- One of two upright side members of a driverless pallet truck's chassis. Datum: x forward from the fork heel, z up from the floor.
- Cross plates, 12 mm thick, join its inner face with undersides at z = 440, 715 and 1,138. The lowest bears a lifting ram, up to 22 kN for both members.
- A lift link pushes up with 6.5 kN on a 16 mm pin at (155, 235), in an 18 mm bush.
- Below z = 190, the linkage in this member's plane swings as far forward as x = 197.
- The back sheet lies at x = 22, with M5 screws at z = 880, 995 and 1,110. Electrical plates take M6 at x = 58, z = 790, 950 and 1,110.
- A front tie, z = 280 to 304, meets it at x = 258; the skirt's inside is at x = 261.
- Leads and a 12 mm hose cross it at z = 480–660 and 875–1,105.
- If the empty truck noses down, this member must catch it.
- 600 a year.

Everything here lies in one plane, so I laser-cut the web from 12 mm S355 plate and weld the cross plates to it. Bush seat and threads are cut after welding, when distortion is over.

12 mm is ample for the link: 6,500 / (16 × 12) = 34 MPa in the bush, which is rated for 120. Its hole has 21 mm of plate below it.

Low down, the plate shrinks to a leg that starts at x = 205, about 8 mm ahead of the swinging linkage. The leg ends in a 25 mm long skid, 25 mm above the floor with rounded corners, which catches the truck if it pitches. A step at z = 280 seats the front tie during welding.

Two windows with 14 mm corners let hose and leads through. Above z = 727 the front edge slopes back to x = 150 at the top. The back sheet's M5 threads go straight into the rear edge, where 12 mm gives enough width.

CAD program (build123d, mm):

```python
"""Web. One of the two upright plates. It anchors the lift lever's link, has a step for the front tie, and ends in a skid that catches the empty truck if it noses down."""

import math
from build123d import *

THICK = 12
LEAD = 0.5  # lead-in chamfer
PITCH = {3: 0.5, 4: 0.7, 5: 0.8, 6: 1, 8: 1.25, 10: 1.5, 12: 1.75, 16: 2}
BACK = 19
NOSE = 288
FRONT_R = 936
FRONT_X = NOSE - FRONT_R
SKIRT_T, SKIRT_Z = 6, (42, 205)
BACK_T = 3
FRAME_X = BACK + BACK_T
BACK_SCREW_Z = (880, 995, 1110)
FASCIA_WALL = 3.3
HATCH_SCREW_Z = 292
WEB_Y = FORK_Y = 190
WEB_OUT = WEB_Y + THICK / 2
WEB_LEG, WEB_TOP_FRONT, SKID_Z, SKID_L = 205, 150, 25, 25
SHELF_Z = 715
HEAD_Z = 1138
TIE_T, TIE_H = 6, 24
GEAR_SCREW_X = 58
GEAR_SCREW_Z = (790, 950, 1110)
ANCHOR = (155, 235)
SMALL_BUSH = 18


def front_x(radius, y):
    return FRONT_X + math.sqrt(radius**2 - y**2)


X, Y, Z = Vector(1, 0, 0), Vector(0, 1, 0), Vector(0, 0, 1)
WEB_FRONT = front_x(FRONT_R - FASCIA_WALL - TIE_T, WEB_OUT)


def at(point, out=Z, across=None):
    """A place whose z points out of the work."""
    return Plane(point, x_dir=across or (Y if abs(Vector(out).X) > 0.99 else X - Vector(out) * Vector(out).X), z_dir=out).location


DOWN = (Align.CENTER, Align.CENTER, Align.MAX)
POINT = math.tan(math.radians(31))  # a 118 degree drill point's height over its radius


def holes(d, depth, places):
    with Locations(*places):
        Cylinder(d / 2, depth, align=DOWN, mode=Mode.SUBTRACT)


def turned(profile):
    """A body of revolution about z, from (r, z) corners."""
    return Solid.revolve(Face(Wire.make_polygon([(r, 0, z) for r, z in profile])), 360, Axis.Z)


def cut_turned(profile, places):
    with Locations(*places):
        add(turned(profile), mode=Mode.SUBTRACT)


def reamed(d, depth, places):
    """A through fit with a lead-in at both mouths."""
    r = d / 2
    cut_turned([(0, 0), (r + LEAD, 0), (r, -LEAD), (r, LEAD - depth), (r + LEAD, -depth), (0, -depth)], places)


def tapped(d, depth, places):
    """A blind thread, drilled three pitches deeper."""
    core, floor = (d - PITCH[d]) / 2, depth + 3 * PITCH[d]
    cut_turned([(0, 0), (d / 2, 0), (d / 2, -depth), (core, -depth), (core, -floor), (0, -floor - core * POINT)], places)


toe, top, ledge, step = front_x(FRONT_R - SKIRT_T, WEB_OUT), HEAD_Z + THICK, SHELF_Z + THICK, HATCH_SCREW_Z - TIE_H / 2
with BuildPart() as web:
    with BuildSketch(Plane.XZ) as outline:
        Polygon((WEB_LEG, SKIRT_Z[0]), (toe - SKID_L, SKID_Z), (toe, SKID_Z), (toe, step), (WEB_FRONT, step), (WEB_FRONT, ledge), (WEB_TOP_FRONT, top), (FRAME_X, top),
                (FRAME_X, 250), (80, 250), (115, ANCHOR[1] - 30), (WEB_LEG - 15, ANCHOR[1] - 30), (WEB_LEG, ANCHOR[1] - 45), align=None)
        fillet(outline.vertices().group_by(Axis.Y)[0], 8)
        with BuildSketch(mode=Mode.SUBTRACT) as windows:
            Polygon((108, 470), (222, 470), (222, 660), (108, 660), align=None)
            Polygon((92, 870), (184, 870), (124, 1110), (92, 1110), align=None)
            fillet(windows.vertices(), 14)
    extrude(amount=THICK / 2, both=True)
    reamed(SMALL_BUSH, THICK, [at((ANCHOR[0], -THICK / 2, ANCHOR[1]), -Y)])
    holes(6, THICK, [at((GEAR_SCREW_X, -THICK / 2, z), -Y) for z in GEAR_SCREW_Z])
    tapped(5, 11, [at((FRAME_X, 0, z), -X) for z in BACK_SCREW_Z])

result = web.part
```
